Each quadcopter stands on two of these landing struts, so 1,000 are made a year. The strut hangs under a flat plate from two M2.5 screws, 30.4 mm either side of the middle, and holds two 8 mm skid tubes whose centres lie 115 mm out and 72 mm below the plate. The tubes must slide in lengthwise and then be locked. A hard landing pushes each foot up with 35 N, and the leg should give by some 15 to 20 mm to soften it. A battery 47 mm wide hangs in the middle with its top 6 mm below the plate. Rails 8 mm wide cross under the strut, with the screws through them, and will be cut to suit. Stores are damp.

The leg has to be a spring, so I make the strut one arch of PA6-GF30. A flat crown 72 mm wide runs into curves of about 79 mm radius that come down onto the eyes. At 4.4 mm thick it clears the battery by 1.6 mm at rest.

Bending is greatest at the screw holes: 35 × 85 = 2,975 N mm. The crown is therefore 24 mm wide, which leaves 21 beside the 2.9 mm hole and gives about 46 MPa. Bending falls toward the feet, so the legs narrow to about 13 mm there.

It is moulded lying flat, with draft both ways from the middle, so the arch and the eyes' bores need no slides. The eyes are 18 mm long, to keep the tubes straight, with 8.25 mm bores. Screw holes and the seats for threaded inserts are drilled afterwards. Those seats lean 35 degrees outward, where a key reaches the set screws past the leg.

The part in build123d (millimetres):

```python
"""Strut. An arch with an eye at each foot, lying flat as in its mould; y = 0 is the face under the plate."""

import math
from build123d import *

BOTTOM_Z = 80  # underside of the bottom plate
OUTER_SCREW = (55, 12)  # a plate screw's place, along and across a quadcopter arm at 45 degrees to the strut
PLATE_HOLE = 2.9  # M2.5, medium fit
DRAFT = 1
INSERT_D = 3.5
STRUT_T, STRUT_FLAT, STRUT_R, STRUT_DRAFT = 4.4, 72, 78, 0.6
STRUT_W, STRUT_FOOT_W = 24, 12  # widest at the crown, where it is bent most and drilled
EYE_D, EYE_L, EYE_PLAY = 14, 18, 0.25
GRUB_LEAN = 35
TRACK = 230
SKID_D = 8
COLLAR_D = 16
SKID_Z = COLLAR_D / 2
STRUT_SCREW_X = (OUTER_SCREW[0] - OUTER_SCREW[1]) * math.sqrt(0.5)
UP = (Align.CENTER, Align.CENTER, Align.MIN)


def lean(height, angle=DRAFT):
    return height * math.tan(math.radians(angle))


def drafted(sketch, z0, z1, angle=DRAFT):
    """The sketch laid at z0 and extruded up or down to z1, narrowing by the draft."""
    way = (0, 0, math.copysign(1, z1 - z0))
    bodies = [Solid.extrude(Pos(0, 0, z0) * face, (0, 0, z1 - z0)) for face in sketch.faces()]
    return [body.draft([f for f in body.faces() if abs(f.normal_at().Z) < 0.5], Plane((0, 0, z0), z_dir=way), angle) for body in bodies]


def rims(part, z, d):
    """The round edges of diameter d at height z."""
    return [e for e in part.edges().filter_by(GeomType.CIRCLE) if abs(e.arc_center.Z - z) < 1e-4 and abs(2 * e.radius - d) < 1e-4]


EYE_DROP = BOTTOM_Z - SKID_Z
GRUB_SEATS = [Pos(side * TRACK / 2, -EYE_DROP) * Rot(0, 0, -side * GRUB_LEAN) * Rot(-90, 0, 0) for side in (-1, 1)]
drilled = True

outer, inner = STRUT_R + STRUT_T / 2, STRUT_R - STRUT_T / 2
foot = lambda r: (STRUT_FLAT / 2 + math.sqrt(r * r - (outer - EYE_DROP - SKID_D / 2) ** 2), SKID_D / 2 - EYE_DROP)
bore = SKID_D + EYE_PLAY
with BuildPart() as strut:
    with BuildSketch(mode=Mode.PRIVATE) as arch:
        with BuildLine():
            for r in (outer, inner):
                Line((0, r - outer), (STRUT_FLAT / 2, r - outer))
                TangentArc((STRUT_FLAT / 2, r - outer), foot(r), tangent=(1, 0))
            Line(foot(outer), foot(inner))
            mirror(about=Plane.YZ)
        make_face()
    add(drafted(arch.sketch, 0, STRUT_W / 2, STRUT_DRAFT))
    with BuildSketch(Plane.XZ):  # the legs narrow toward the feet
        Polygon((STRUT_FLAT / 2, STRUT_W / 2), (TRACK / 2 + EYE_D / 2, STRUT_FOOT_W / 2), (TRACK / 2 + EYE_D / 2, STRUT_W), (STRUT_FLAT / 2, STRUT_W), align=None)
        mirror(about=Plane.YZ)
    extrude(amount=TRACK, both=True, mode=Mode.SUBTRACT)
    with Locations((TRACK / 2, -EYE_DROP), (-TRACK / 2, -EYE_DROP)):
        Cone(EYE_D / 2, EYE_D / 2 - lean(EYE_L / 2), EYE_L / 2, align=UP)
        Cone(bore / 2, bore / 2 + lean(EYE_L / 2, STRUT_DRAFT), EYE_L / 2, align=UP, mode=Mode.SUBTRACT)
    chamfer(rims(strut, EYE_L / 2, bore + 2 * lean(EYE_L / 2, STRUT_DRAFT)), 0.5)
    mirror(about=Plane.XY)
    if drilled:
        with Locations(Plane.XZ), Locations((STRUT_SCREW_X, 0), (-STRUT_SCREW_X, 0)):
            Hole(PLATE_HOLE / 2)
        with Locations(*GRUB_SEATS):
            Cylinder(INSERT_D / 2, EYE_D / 2 + 0.5, align=UP, mode=Mode.SUBTRACT)

result = strut.part
```
